Joins the glass disc of a 20-bit encoder to the end of a motor shaft. Heights are from the shaft's shoulder, on which the part seats.

- Shaft end: 7.99 mm in diameter, 4.5 mm long, with an M3 thread in its middle. The shoulder is 12 mm across.
- Disc: glass, 14 mm bore, 1 mm thick, underside 5.5 mm up. It is bonded on and must stay centred to a few microns from 20 to 95 °C.
- Ring magnet: 13 mm outside, 9 mm bore, 1.2 mm thick, bonded just above the disc.
- A fixed carrier surrounds the part up to 3 mm, with a 16 mm hole.
- A lamp stands under the disc from 11.6 mm radius outward.
- A circuit board with an 11 mm hole lies between 8.5 and 10.1 mm up.
- 6000 rpm; 60,000 a year.

Heat is the main threat to the disc's centring. Over 75 K, an aluminium hub would outgrow the glass bore by about 14 × 14e-6 × 75 = 0.015 mm and strain the bond. Ferritic 430 grows nearly as glass does, about 0.002 mm apart.

All seats must run true to the bore, which suits turning from bar. The bore is 8.0 mm, with 0.01 mm of play in which the hub can be shifted until the disc runs true. It is 5 mm deep, so the 4.5 mm stub never bottoms and the hub sits on the shoulder. A 3.4 mm hole passes the central screw.

The disc rests on a flange 20 mm across and 1.5 mm thick, 1.6 mm clear of the lamp. Its spigot is 13.9 mm, which leaves 0.05 mm all round for glue. An 8.9 mm nose does the same for the magnet and rises to 9.5 mm, into the board's hole. The 14 mm body clears the carrier by 1 mm.

The part in OpenSCAD (millimetres):

```openscad
// Encoder hub.

$fn = 96;

GLUE = 0.05;
STUB_D = 8;
HUB_D = 14;
HUB_L = 9.5;
HUB_BORE_L = 5;
HUB_FLANGE_D = 20;
HUB_FLANGE_T = 1.5;
HUB_NOSE_D = 9;
DISC_T = 1;
DISC_SEAT = 5.5;

body = HUB_D / 2;
flange = HUB_FLANGE_D / 2;
seat = HUB_D / 2 - GLUE;
nose = HUB_NOSE_D / 2 - GLUE;
under = DISC_SEAT - HUB_FLANGE_T;
top = DISC_SEAT + DISC_T;

// (radius, z) from the face on the shaft's shoulder to the nose: seats for the disc and for the counting magnet.
hub_outline = [
    [body - 0.3, 0], [body, 0.3], [body, under],
    [flange, under], [flange, DISC_SEAT],
    [seat, DISC_SEAT], [seat, top - 0.3], [seat - 0.3, top],
    [nose, top], [nose, HUB_L - 0.3], [nose - 0.3, HUB_L]
];

module hub() {
    rotate_extrude()
        polygon(concat(
            [
                [1.7, HUB_L], [1.7, HUB_BORE_L],
                [STUB_D / 2, HUB_BORE_L], [STUB_D / 2, 0.3],
                [STUB_D / 2 + 0.3, 0]
            ],
            hub_outline
        ));
}

hub();
```
